- Forms the floor of a mortar spinner, and seals it against the fixed feed tube in its middle. Datum: the hub's front face, z = 0.
- Hub: 82 mm across, with a 58 mm recess and three M5 threads on radius 34, 120 degrees apart. The recess is free down to z = -8, where its three drain holes begin; a nut stands in it from z = -9.
- Feed tube: 30 mm across, not turning, its mouth at z = 21.
- Two lip seals 30 × 42 × 6, either up to 0.3 mm wide of size, with a 5 mm grease ring between them; circlip DIN 472 for a 42 mm bore. They go in from the hub's side.
- Three blades stand at z = 16 over the threads. Each has a tenon 11 × 10 × 2 mm, from radius 27 to 38, that must carry its swing.
- Turns at 4,500 rpm, up to 8,800 empty, both ways.
- A blockage puts 40 bar on the seals.
- Abrasive mortar; greased three times a day. 25 a year.

Mortar scours this floor, so it is 420 stainless, turned and milled, with the wetted face induction hardened to 52 HRC. An 8 mm spigot centres it in the hub's recess.

Around the tube the face rises 2 mm as a short cone, from 37 to 33 mm across. Mortar slides away from the joint, and the tube's mouth stands 3 mm beyond it. The hole there is 31 mm, half a millimetre clear of the tube.

The seals and grease ring press home against the floor. A blockage pushes them back on the circlip with 4 MPa × 679 mm² = 2.7 kN. Its groove stands 0.6 mm off the stack, in case both seals are wide.

Closed seats 2.5 mm deep take the tenons with 0.1 mm of play, so the screws only clamp. Three grease nipples sit in wells between the blades. One would do for grease; three keep the balance.

The model, in OpenSCAD:

```openscad
/*
Nose cone. The spinner's hard floor. It falls away from the feed tube, and holds the two seals that run on it.
Seal, lantern ring and seal are pressed home on the floor, and a blockage backs them onto the circlip: 40 bar puts 2.7 kN on the circlip, and 16 MPa on its groove's flank.
*/

$fn = 96;
eps = 0.01;

EDGE = 0.5;
SCREW_HOLE = 5.5;
PILOT = 0.06;
SEAL_OVER = 0.3;  // a PTFE seal's case may be so much wider than its name (ISO 16589); a circlip's groove stands off by this for each seal under it
GREASE_HOLE = 2.5;
NIPPLE_D = 6;
NIPPLE_H = 3;
NIPPLE_WELL_D = 11;
NIPPLE_DRILL = 10;
SPINNER_D = 82;
HUB_RECESS_D = 58;
BLADES = 3;
BLADE_SCREW_R = 34;
TENON_W = 10;
TENON_ROOT = 27;
TENON_TIP = 38;
TENON_CORNER = 2.5;
SEAT_PLAY = 0.1;
SEAT_DEPTH = 2.5;
SEAT_R = 0.5;
CONE_T = 16;
CONE_SPIGOT_L = 8;
CONE_BASE_D = 37;
CONE_TOP_D = 33;
CONE_RISE = 2;
CONE_BORE = 31;
// two seals behind the cone's floor, with a lantern ring full of grease between them
NOSE_SEAL_D = 42;
NOSE_SEAL_W = 6;
NOSE_SEAL_GAP = 5;
NOSE_WALL = 2;
NOSE_SEAL_EDGE = 1;
NOSE_GROOVE_D = 44.5;
NOSE_GROOVE_W = 1.85;
BLADE_ANGLES = [for (k = [0:BLADES - 1]) k * 360 / BLADES];
GAP_ANGLES = [for (angle = BLADE_ANGLES) angle + 180 / BLADES];
NOSE_SEALS = [for (k = [1, 0]) CONE_T - NOSE_WALL - k * (NOSE_SEAL_W + NOSE_SEAL_GAP)];  // their open sides, in the nose cone
NOSE_CIRCLIP_AT = NOSE_SEALS[0] - NOSE_SEAL_W - len(NOSE_SEALS) * SEAL_OVER;
NOSE_GREASE_AT = NOSE_SEALS[0] + NOSE_SEAL_GAP - GREASE_HOLE / 2 - 0.25;


// The turned section, up the outside and back down the inside, with the circlip's groove.
module section() {
    spigot_r = (HUB_RECESS_D - PILOT) / 2;
    spinner_r = SPINNER_D / 2;
    seal_r = NOSE_SEAL_D / 2;

    difference() {
        polygon([
            [spigot_r - EDGE, -CONE_SPIGOT_L],
            [spigot_r, -CONE_SPIGOT_L + EDGE],
            [spigot_r, 0],
            [spinner_r - EDGE, 0],
            [spinner_r, EDGE],
            [spinner_r, CONE_T - EDGE],
            [spinner_r - EDGE, CONE_T],
            [CONE_BASE_D / 2, CONE_T],
            [CONE_TOP_D / 2, CONE_T + CONE_RISE],
            [CONE_BORE / 2, CONE_T + CONE_RISE],
            [CONE_BORE / 2, NOSE_SEALS[1]],
            [seal_r, NOSE_SEALS[1]],
            [seal_r, -CONE_SPIGOT_L + NOSE_SEAL_EDGE],
            [seal_r + NOSE_SEAL_EDGE, -CONE_SPIGOT_L]
        ]);
        translate([CONE_BORE / 2, NOSE_CIRCLIP_AT - NOSE_GROOVE_W])
            square([(NOSE_GROOVE_D - CONE_BORE) / 2, NOSE_GROOVE_W]);
    }
}


// One corner of a seat, standing on its rounded floor edge.
module seat_corner() {
    rotate_extrude()
        polygon([
            [0, 0],
            for (a = [-90:10:0])
                [TENON_CORNER - SEAT_R + SEAT_R * cos(a), SEAT_R + SEAT_R * sin(a)],
            [TENON_CORNER, SEAT_DEPTH + eps],
            [0, SEAT_DEPTH + eps]
        ]);
}


// The seat of a blade's tenon, on the x axis.
module seat() {
    x = (TENON_TIP - TENON_ROOT + SEAT_PLAY) / 2 - TENON_CORNER;
    y = (TENON_W + SEAT_PLAY) / 2 - TENON_CORNER;

    translate([(TENON_ROOT + TENON_TIP) / 2, 0, CONE_T - SEAT_DEPTH])
        hull()
            for (i = [-1, 1], j = [-1, 1])
                translate([i * x, j * y, 0])
                    seat_corner();
}


// A grease nipple's well, its drilling and the way to the bore, inward from the rim.
module nipple() {
    translate([SPINNER_D / 2, 0, NOSE_GREASE_AT])
        rotate([0, -90, 0]) {
            translate([0, 0, -1])
                cylinder(d = NIPPLE_WELL_D, h = NIPPLE_H + 1);
            cylinder(d = NIPPLE_D, h = NIPPLE_H + NIPPLE_DRILL);
            cylinder(d = GREASE_HOLE, h = SPINNER_D / 3);
        }
}


difference() {
    rotate_extrude($fn = 288)
        section();

    for (angle = BLADE_ANGLES)
        rotate([0, 0, angle]) {
            seat();
            translate([BLADE_SCREW_R, 0, -1])
                cylinder(d = SCREW_HOLE, h = CONE_T + 2);
        }

    // Grease goes in between the seals, and is purged past the front lip three times a day, with the air that drives the spinner shut off and padlocked; three nipples keep the balance
    for (angle = GAP_ANGLES)
        rotate([0, 0, angle])
            nipple();
}
```
